People open the rover's front door by a plastic bridge handle, often with gritty gloves, and will soon rub through the paint behind it. Design a face for that spot which can be replaced without touching the door.

Take the door's middle and the ground as datum. The handle's two M6 screws come from behind at y = ±78, z = 299. Its feet reach from 66 to 90 mm out and bear on your part. The door is flat from z = 241 to 330, where it bends back. Rivet heads of 7 mm diameter stand on it at y = ±112, z = 304 and 317.

A strip behind the door spreads the handle's pull, so your part is only squeezed. It is outdoors in all weather, and bare hands touch its edges. Five are needed a year.

Since it is only clamped between handle and door, it can be thin: 1 mm aluminium 5052, which doesn't rust when the coat wears through. It is laser-cut flat and powder coated.

It measures 212 x 87 mm. The sides end at y = ±106, which leaves 2.5 mm to the rivet heads. From z = 243 to 330 it covers nearly the full height of the door's flat part, so knuckles meet the plate and not the door's paint.

Two 6.6 mm holes let the handle's own screws hold it, so a new one needs no other fixing. Sealant behind it keeps water from creeping to the screw holes. The corners are rounded to 2 mm and the outline is broken by 0.3 mm on both faces, because the sheet is too thin to tumble.

The model, in CadQuery:

```python
"""Handle plate, drawn flat: x runs across the door from its middle (the brief's y), y up from the ground (the brief's z).

z = 0 lies on the door, and z points out toward the handle.
"""

import cadquery as cq

CLEAR = {3: 3.4, 4: 4.5, 5: 5.5, 6: 6.6, 8: 9, 10: 11, 12: 13}
EDGE_BREAK = 0.3  # on the cut edges that a hand meets, where the piece is too large or thin to tumble
COVER_T = 1
HANDLE_Z, HANDLE_SCREW_OUT, HANDLE_PLATE_HALF, HANDLE_PLATE_Z = 299, 78, 106, (243, 330)

HANDLE_SCREWS = [(s * HANDLE_SCREW_OUT, HANDLE_Z) for s in (-1, 1)]

# Chamfers the outline on both faces; screw holes stay square.
result = (
    cq.Workplane("XY", origin=(0, HANDLE_PLATE_Z[0], 0))
    .box(2 * HANDLE_PLATE_HALF, HANDLE_PLATE_Z[1] - HANDLE_PLATE_Z[0], COVER_T, centered=(True, False, False))
    .edges("|Z")
    .fillet(2)
    .faces("|Z")
    .edges()
    .chamfer(EDGE_BREAK)
    .faces(">Z")
    .workplane(origin=(0, 0, 0))
    .pushPoints(HANDLE_SCREWS)
    .hole(CLEAR[6])
)
```
